This tap body, in plain view, leads water at up to 7.5 bar and 70 °C from two hoses to a mixing cartridge and on to an aerator; 50,000 are needed a year. From the column's axis (x forward) and the basin's top, the 35 mm cartridge sits at z 104, its shoulder 24 higher, with 7 mm inlets at (4.4, ±7.6), a like outlet at (−8.75, 0) and 4 mm pegs at (−6.5, ±11.2), under an M37 x 1.5 nut; a dome's 36.6 mm skirt drops 2.7 mm below z 137; M10 x 1 hose ends, whose 16.5 mm tips seal in 8 mm bores, stop at z 74 under the inlets; an M24 x 1 aerator, 7 mm long above its sleeve, enters at (113, 0, 90.5). Two M6 studs at (−10.3, ±8.5) pull the foot, at z 5.5, with 1,250 N each into a recess of 44.4 x 40.4 mm.

Water passages, a long spout and a hollow column in one pressure-tight piece call for a casting. At 50,000 a year that is brass CC754S, gravity die cast on cores, then machined, polished and chromed.

- **Column:** 45 x 41 mm. The dome's skirt needs a 37.2 mm mouth, which leaves 1.9 mm of wall at the sides, dry and free of pressure.
- **Water:** both inlets rise through one boss to the seat. Mixed water drops through the 5.5 mm seat floor into a chamber, passes round the boss and enters the spout.
- **Spout:** 40 x 15 mm with a 2.5 mm roof. A central web cuts the roof's span from 35 to 16.25 mm and its stress at 7.5 bar from 74 to 16 MPa. Two pillars tie it beside the outlet.
- **Aerator socket:** 6.5 mm deep, so the 7 mm aerator squeezes its washer by 0.5 mm.
- **Foot:** an 8 mm shelf takes the studs' threads. The front stays open for the hoses. A 43.8 x 39.8 mm step enters the recess with 0.3 mm of play all round.

CAD program (CadQuery, mm):

```python
"""Body."""

from math import cos, radians, sin, sqrt, tan
import cadquery as cq

COLUMN_L, COLUMN_W, COLUMN_R = 45, 41, 8
TOP_Z = 137
SPOUT_Z, SPOUT_H, SPOUT_W = 90.5, 15, 40
SPOUT_CORNER_X, SPOUT_TIP_X, SPOUT_CORNER_R = 122, 131.5, 3
REACH = 113  # column axis to outlet
EDGE_R, EDGE_BREAK = 0.6, 0.4
WALL, CORE_R = 2.5, 1.5  # cast wall and its inside corners
CARTRIDGE_SHOULDER = 24
PORT_D, PORT_CIRCLE = 7, 8.75
PEG_SIDE = 11.2
PEG_BACK = 6.5
SEAT_Z, SEAT_FLOOR, BORE_D = 104, 5.5, 35.3
PEG_HOLE_D, PEG_HOLE_DEPTH = 4.2, 3.5
NUT_THREAD_D = 37
RUN_OUT_W, MOUTH_D, MOUTH_DEPTH = 2.5, 37.2, 3
SHOULDER_Z = SEAT_Z + CARTRIDGE_SHOULDER
RUN_OUT_Z = SHOULDER_Z - 0.5 - RUN_OUT_W
INLET_X, INLET_Y = PORT_CIRCLE * sin(radians(30)), PORT_CIRCLE * cos(radians(30))
INLETS = [(INLET_X, -INLET_Y), (INLET_X, INLET_Y)]  # hot, cold
OUTLET = (-PORT_CIRCLE, 0)
PEGS = [(-PEG_BACK, -PEG_SIDE), (-PEG_BACK, PEG_SIDE)]
CHAMBER_Z, INLET_BOSS_D, RAMP = 92, 12, 4
FUNNEL_D, FUNNEL_TOP_D = 10, 6  # the outlet is cored as a cone and drilled out at the seat
WEB_FROM, WEB_TO, TIE_D, TIE_Y = 34, 101, 4, 12  # they tie the spout's roof to its floor against the pressure
HOSE_Z, SPOT_D, SPOT_DEPTH, PORT_SINK_D = 74, 14, 1, 10.4
HOSE_BOSS_D, HOSE_BAR_W, FEED_W = 15, 7.5, 11
HOSE_THREAD_D = 10
HOSE_PITCH = 1
PORT_THREAD_L, PORT_DRILL_L = 7.5, 9
SEAL_BORE_D, SEAL_BORE_L, PILOT_D, PILOT_L = 8, 17, 7.8, 17.5
STUD_D = 6
STUD_X = -10.3
STUD_Y = 8.5
STUD_SINK_D = 6.4
STUDS = [(STUD_X, -STUD_Y), (STUD_X, STUD_Y)]
SHELF_X, SHELF_H, FOOT_OPENING_D = -4, 8, 34
FOOT_Z = 5.5
SPIGOT_INSET = 0.6
SPIGOT_H = 1.2
AERATOR_D = 24
SOCKET_DEPTH, SOCKET_RUN_OUT_D, SOCKET_RUN_OUT_W = 6.5, 24.2, 2.5  # its socket in the spout; the run-out takes the tap's lead
SOCKET_FLOOR, SOCKET_WALL, THROAT_D = 2, 2.5, 16.5
SOCKET_SINK_D = 26  # the sleeve of a standard M24 x 1 aerator sinks into the mouth until its thin washer seals


def column_plan(grow=0):
    return cq.Sketch().rect(COLUMN_L + 2 * grow, COLUMN_W + 2 * grow).vertices().fillet(COLUMN_R + grow)


def spout_plan(inset=0):
    half, corner_x = SPOUT_W / 2 - inset, SPOUT_CORNER_X - inset / 2
    return (
        cq.Sketch()
        .segment((corner_x, -half), (0, -half))
        .segment((0, half))
        .segment((corner_x, half))
        .arc((corner_x, half), (SPOUT_TIP_X - inset, 0), (corner_x, -half))
        .assemble()
        .vertices(">X")
        .fillet(SPOUT_CORNER_R)
    )


def sharp_edges(part):
    """The edges at which two faces meet at an angle."""
    edges = []
    for edge in part.Edges():
        middle = edge.positionAt(0.5)
        sides = [face.normalAt(middle) for face in edge.ancestors(part, "Face").Faces()]
        if len(sides) == 2 and sides[0].getAngle(sides[1]) > radians(10):
            edges.append(edge)
    return edges


def water_room():
    """The cored chamber under the seat and the passage along the spout."""
    back, front, seat_under = WALL - COLUMN_L / 2, COLUMN_L / 2 - WALL, SEAT_Z - SEAT_FLOOR
    floor, roof = SPOUT_Z + WALL, SPOUT_Z + SPOUT_H - WALL
    socket_x, socket_top = REACH - AERATOR_D / 2 - SOCKET_WALL, SPOUT_Z + SOCKET_DEPTH + SOCKET_FLOOR
    points = [(back - WALL, CHAMBER_Z), (front - RAMP, CHAMBER_Z), (front + 1, floor), (socket_x - RAMP, floor),
              (socket_x, socket_top), (SPOUT_TIP_X, socket_top), (SPOUT_TIP_X, roof), (front + RAMP, roof),
              (front, seat_under), (back - WALL, seat_under)]
    side = (
        cq.Sketch()
        .polygon([*points, points[0]])
        .vertices(cq.selectors.BoxSelector((0, 0, -1), (REACH, TOP_Z, 1)))
        .fillet(WALL)
    )
    chamber = cq.Sketch().rect(COLUMN_L - 2 * WALL, SPOUT_W - 2 * WALL).vertices().fillet(COLUMN_R - WALL)
    # the boss that the inlets rise through
    boss = (
        cq.Workplane(origin=(INLET_X, 0, 0))
        .slot2D(2 * INLET_Y + INLET_BOSS_D, INLET_BOSS_D, 90)
        .extrude(TOP_Z)
    )
    web = (
        cq.Workplane(origin=((WEB_FROM + WEB_TO) / 2, 0, 0))
        .slot2D(WEB_TO - WEB_FROM + WALL, WALL)
        .extrude(TOP_Z)
    )
    ties = cq.Workplane().pushPoints([(REACH, -TIE_Y), (REACH, TIE_Y)]).circle(TIE_D / 2).extrude(TOP_Z)
    plan = (
        cq.Workplane()
        .placeSketch(spout_plan(WALL))
        .extrude(TOP_Z)
        .union(cq.Workplane().placeSketch(chamber).extrude(TOP_Z))
        .cut(boss)
        .cut(web)
        .cut(ties)
    )
    room = cq.Workplane("XZ").placeSketch(side).extrude(COLUMN_W, both=True).intersect(plan)
    room = room.newObject(sharp_edges(room.val())).fillet(CORE_R)
    funnel = cq.Solid.makeCone(FUNNEL_D / 2, FUNNEL_TOP_D / 2, SEAT_FLOOR, cq.Vector(*OUTLET, seat_under))
    return room.union(cq.Workplane(obj=funnel))


def foot_room():
    """The dry hollow of the column, less the cross bar and rib for the hoses, the shelf for the studs and the foot's flange."""
    roof, flange = CHAMBER_Z - WALL, FOOT_Z + WALL
    bar = (
        cq.Sketch()
        .push([(INLET_X, 0)])
        .rect(HOSE_BAR_W, 2 * COLUMN_W)
        .reset()
        .push(INLETS)
        .circle(HOSE_BOSS_D / 2)
        .reset()
        .push([(INLET_X - COLUMN_L / 2, 0)])  # the rib through which the metal feeds the bosses from the back
        .rect(COLUMN_L, FEED_W)
        .reset()
        .clean()
        .vertices(cq.selectors.BoxSelector(
            (-COLUMN_L / 2, -COLUMN_W / 2, -1), (INLET_X + HOSE_BOSS_D / 2 - 1, COLUMN_W / 2, 1)))
        .fillet(CORE_R)
    )
    shelf = (
        cq.Workplane(origin=(SHELF_X - COLUMN_L / 2, 0, FOOT_Z))
        .box(COLUMN_L, 2 * COLUMN_W, 2 * SHELF_H)
        .edges("|Y")
        .fillet(CORE_R)
    )
    room = (
        cq.Workplane(origin=(0, 0, flange))
        .placeSketch(column_plan(-WALL))
        .extrude(roof - flange)
        .cut(cq.Workplane(origin=(0, 0, HOSE_Z - SPOT_DEPTH)).placeSketch(bar).extrude(roof - HOSE_Z + SPOT_DEPTH))
        .cut(shelf)
    )
    edges = [edge for edge in sharp_edges(room.val()) if edge.positionAt(0.5).z > FOOT_Z + SHELF_H - 0.1]
    room = room.newObject(edges).fillet(CORE_R)
    half = sqrt((FOOT_OPENING_D / 2) ** 2 - SHELF_X ** 2)
    opening = (
        cq.Workplane(origin=(0, 0, FOOT_Z))
        .moveTo(SHELF_X, -half)
        .threePointArc((FOOT_OPENING_D / 2, 0), (SHELF_X, half))
        .close()
        .extrude(flange - FOOT_Z)
        .edges("|Z")
        .fillet(WALL)
    )
    return room.union(opening)


def bore(points, z, d, depth):
    """Round holes, up from z (down, if depth is negative)."""
    return cq.Workplane(origin=(0, 0, z)).pushPoints(points).circle(d / 2).extrude(depth)


def countersink(points, z, d):
    """Lead-ins of 90 degrees for threads that go up from z."""
    cone = cq.Solid.makeCone(d / 2, d / 2 - 1, 1)
    return cq.Workplane(origin=(0, 0, z)).pushPoints(points).eachpoint(lambda loc: cone.moved(loc), True)


def drilled(points, z, d, start, end):
    """Blind holes with the drill's point, from start to end above z."""
    hole = (
        cq.Workplane("XZ")
        .polyline([(0, start), (d / 2, start), (d / 2, end), (0, end + d / 2 / tan(radians(59)))])
        .close()
        .revolve(360, (0, 0), (0, 1))
        .val()
    )
    return cq.Workplane(origin=(0, 0, z)).pushPoints(points).eachpoint(lambda loc: hole.moved(loc), True)


spigot = cq.Workplane(origin=(0, 0, FOOT_Z)).placeSketch(column_plan(-SPIGOT_INSET)).extrude(SPIGOT_H)
column = cq.Workplane(origin=(0, 0, TOP_Z)).placeSketch(column_plan()).extrude(FOOT_Z + SPIGOT_H - TOP_Z)

body = (
    cq.Workplane(origin=(0, 0, SPOUT_Z))
    .placeSketch(spout_plan())
    .extrude(SPOUT_H)
    .faces("|Z")
    .edges()
    .fillet(EDGE_R)
    .union(spigot)
    .union(column)
    .faces(">Z")
    .edges()
    .chamfer(EDGE_BREAK)
    .cut(water_room())
    .cut(foot_room())
)
# cartridge seat
body = (
    body.cut(bore([(0, 0)], SEAT_Z, BORE_D, TOP_Z - SEAT_Z))
    .cut(bore([(0, 0)], TOP_Z, NUT_THREAD_D, RUN_OUT_Z - TOP_Z))
    .cut(bore([(0, 0)], TOP_Z, MOUTH_D, -MOUTH_DEPTH))
    .cut(bore([OUTLET], SEAT_Z, PORT_D, -SEAT_FLOOR))
    .cut(bore(PEGS, SEAT_Z, PEG_HOLE_D, -PEG_HOLE_DEPTH))
)
# hose ports
body = (
    body.cut(bore(INLETS, HOSE_Z, SPOT_D, -SPOT_DEPTH))
    .cut(bore(INLETS, HOSE_Z, HOSE_THREAD_D, PORT_THREAD_L))
    # the cones lead thread and O-rings in
    .cut(drilled(INLETS, HOSE_Z, PORT_SINK_D, -SPOT_DEPTH, 0))
    .cut(drilled(INLETS, HOSE_Z, HOSE_THREAD_D - HOSE_PITCH, 0, PORT_DRILL_L))
    .cut(bore(INLETS, HOSE_Z, SEAL_BORE_D, SEAL_BORE_L))
    .cut(bore(INLETS, HOSE_Z, PILOT_D, PILOT_L))
    .cut(bore(INLETS, HOSE_Z, PORT_D, SEAT_Z - HOSE_Z))
    .cut(bore(STUDS, FOOT_Z, STUD_D, SHELF_H))
    .cut(countersink(STUDS, FOOT_Z, STUD_SINK_D))
)
# aerator socket
body = (
    body.cut(bore([(REACH, 0)], SPOUT_Z, AERATOR_D, SOCKET_DEPTH))
    .cut(countersink([(REACH, 0)], SPOUT_Z, SOCKET_SINK_D))
    .cut(bore([(REACH, 0)], SPOUT_Z + SOCKET_DEPTH, SOCKET_RUN_OUT_D, -SOCKET_RUN_OUT_W))
    .cut(bore([(REACH, 0)], SPOUT_Z + SOCKET_DEPTH, THROAT_D, SOCKET_FLOOR))
)

result = body
```
